Uncut stalks fall from a feed roller onto a sloping chute and slide out at the rear. This shield stands across the chute and keeps hands from the roller, yet lets stalks out beneath it. Heights are from the chute's floor at the shield.

- Chute: side walls 250 mm apart inside, of 2 mm steel; the shield is welded to them.
- Frame rails: inner faces 240 mm apart, lower edges 83 mm up.
- Roller head: lowered over the shield at assembly. Its side plates are 216 mm apart and start 113 mm up.
- Feed plate: underside 205 mm up.
- Feed trough: slid in from the rear after the head. Its sides are 211 mm apart inside and reach down to 193 mm up at the shield.
- The slot at the floor is no more than 20 mm.
- Load: a 100 N push at the top edge.
- Wet plant matter. 600 a year.

A flat upright plate closes the space, and its width steps in to suit each neighbour. It is laser-cut from 2 mm DC01, welded to the chute and painted with it.

The plate starts 20 mm above the floor, the largest slot allowed. Up to 81 mm it is 250 mm wide and meets the chute's walls, where it is welded. Then it narrows to 236 mm, 2 mm clear of each frame rail. From 111 mm up it is 206 mm wide, which leaves 5 mm at each side as the head comes down over it, and 2.5 mm to the trough's sides, which reach about 8 mm below its top edge. It ends about 4 mm below the feed plate.

A 100 N push at the top acts 120 mm above the welds. On the 236 mm width that gives a mean of 12,000 / 157 = 76 MPa. Only the plate's ends are welded, so the stress gathers there and can pass 140 MPa, where the softest DC01 yields. That stays local: to fold the plate over along its whole width takes about 140 × 236 / 120 = 275 N (plastic section modulus 236 × 2² / 4 = 236 mm³), so the plate needs no folds or ribs.

The part in FreeCAD (millimetres):

```python
"""Roller shield, drawn flat: Y is up, and y = 0 is its lower edge, 20 mm above the chute's floor.

Heights in the constants are from the ground.
"""

from math import radians, tan
import FreeCAD as App
import Part
from FreeCAD import Vector

TOP = 770
ANGLE_T = 4
BED, BED_T, BED_X, BED_TOP = 40, 5, 120, TOP - ANGLE_T  # rails under the head
SHEET = 2
OUTLET_X = BED_X + BED_T
SHED_SLOPE = 26
SHED_TIP = (690, 560)
ROLLER_SHIELD_Y, ROLLER_SHIELD_SLOT = 520, 20  # across the rear chute, behind the lower roller
HEAD_PLAY = 2
SIDE_T = 10
PLATE_X = BED_X - HEAD_PLAY
THROAT = PLATE_X - SIDE_T
HEAD_FOOT = BED_TOP - 10
TROUGH_AT = (601, 850)
TROUGH_PLAY = 0.5
TROUGH_X = THROAT - TROUGH_PLAY - SHEET
ROLLER_SHIELD_Z = SHED_TIP[1] + (SHED_TIP[0] - ROLLER_SHIELD_Y) * tan(radians(SHED_SLOPE)) + ROLLER_SHIELD_SLOT
steps = [(OUTLET_X, BED_TOP - BED - 2), (PLATE_X, HEAD_FOOT - 2), (TROUGH_X - 2.5, TROUGH_AT[1] - 6)]
foot = ROLLER_SHIELD_Z
t = SHEET

right = []
low = foot
for half, top in steps:
    right += [(half, low - foot), (half, top - foot)]
    low = top
left = [(-x, y) for x, y in reversed(right)]

outline = Part.makePolygon([Vector(x, y, 0) for x, y in right + left + right[:1]])
result = Part.Face(outline).extrude(Vector(0, 0, t))
Part.show(result)
```
